The bridge of a gantry has two parallel steel beams, 100 mm square with 12 mm corners and 400 mm between centres. Two of these pieces, each 915 mm from the bridge's middle, join them at mid-height. The carriage's drive pushes on one beam only, so each piece must pass 513 N, acting along the beams, to the other. An oil dispenser sits on the back of each piece. Seen from the front, its two 5 mm screws are 125 mm and 35 mm left of the piece's middle and 10 mm below its axis, and its ears are 3 mm thick. With 40 bridges a year, 80 pieces are needed.

The gap between the beams is 400 − 100 = 300 mm, so that is the length. Square steel tube is sawn to it and welded to both beams.

The beams have 76 mm of flat side between their corners. A 70 mm tube lands wholly on that flat. With a 5 mm wall it is ample: the side load bends it at its ends with 513 × 150 = 77 N m, which gives about 3 MPa.

The dispenser's two M5 threads go through one wall only. They have a second use: the tube is closed at both ends by welding, and the open threads let the hot air out. They are therefore tapped before welding.

The model, in OpenSCAD:

```openscad
// Cross piece. From its middle, x runs to the right as seen from the front, y to the back and z up.

$fn = 96;

TIE = 70;
TIE_WALL = 5;
TIE_R = 7.5;
BEAM = 100;
BEAM_X = 200;
CROSS_LENGTH = 2 * BEAM_X - BEAM;
OILER_SCREWS = [-45, 45];
OILER_X = -80;
OILER_DROP = 10;
CROSS_HOLE_D = 5;
eps = 0.01;

module rounded_square(size, r) {
    offset(r = r)
        square(size - 2 * r, center = true);
}

// A hole down along -z from its mouth at the origin
module drilled(d, depth) {
    translate([0, 0, -depth])
        cylinder(d = d, h = depth + eps);
}

difference() {
    rotate([90, 0, 90])
        linear_extrude(height = CROSS_LENGTH, center = true)
            difference() {
                rounded_square(TIE, TIE_R);
                rounded_square(TIE - 2 * TIE_WALL, TIE_R - TIE_WALL);
            }

    for (x = OILER_SCREWS)
        translate([OILER_X + x, TIE / 2, -OILER_DROP])
            rotate([-90, 0, 0])
                drilled(CROSS_HOLE_D, TIE_WALL + 1);
}
```
